Between a regulator and the valve below it, a metal-gasket joint must open so that the regulator can be taken out. This part is the lower half of that joint. Heights are from the crown of its sealing bead, which points up.

- Gasket: 11.9 outside, 5.6 bore, 0.7 thick. The male half above has a bead of 7.85 mean diameter and a 4.6 bore.
- A loose nut draws the joint together. Its shoulder, with a 9.8 hole, pulls up at −4.8; above that it is 12.88 wide inside. It spans −7.9 to 12.7.
- The nut must slide down at least 12.7 to free the male half.
- Below, the valve's head has a socket 9.6 wide, from its top face at −40 to its floor at −42, with a 4.6 bore.
- Up to 10 bar of high-purity gas, helium tight.
- Yearly need: 1,200.

Bead and tube are one piece of 316L, turned from bar, so the only weld is the one at the valve. The part is electropolished, and passivated once it is welded in.

The bead is 1.6 wide and stands 0.4 proud at 7.85 diameter, opposite its partner on the male half. Behind it a head of 11.4 stays inside the gasket's outline. A collar of 12.65, 2 mm thick, fits the nut with 0.1 mm of clearance all round. The nut pulls on its lower face, over a ring from 9.8 to 12.65.

From there a 9.53 stem runs down to −42 and enters the valve's socket. With the 4.6 bore its wall is about 2.5 mm, stiff enough to carry the joint. The nut can slide some 32 mm before it meets the valve's head, well over the 12.7 it needs. Nuts must go on before the weld.

The part in CadQuery (millimetres):

```python
"""Long gland."""

import cadquery as cq

TUBE_D = 9.53
BORE, BEAD_D, BEAD_H, BEAD_W = 4.6, 7.85, 0.4, 1.6
GLAND_HEAD, GLAND_COLLAR, GLAND_SHOULDER = 11.4, 12.65, 4.8
LONG_GLAND = 42


def bead():
    """A face seal's bead, with its crown on z = 0 and its face below."""
    return (
        cq.Workplane("XZ")
        .moveTo((BEAD_D - BEAD_W) / 2, -BEAD_H)
        .threePointArc((BEAD_D / 2, 0), ((BEAD_D + BEAD_W) / 2, -BEAD_H))
        .close()
        .revolve(360, (0, 0), (0, 1))
    )


length = LONG_GLAND

result = (
    cq.Workplane("XY", origin=(0, 0, -length))
    .circle(TUBE_D / 2)
    .extrude(length - GLAND_SHOULDER)
    .faces(">Z")
    .workplane()
    .circle(GLAND_COLLAR / 2)
    .extrude(2)
    .faces(">Z")
    .workplane()
    .circle(GLAND_HEAD / 2)
    .extrude(GLAND_SHOULDER - 2 - BEAD_H)
    .union(bead())
    .faces("<Z")
    .workplane(origin=(0, 0, -length))
    .hole(BORE)
)
```
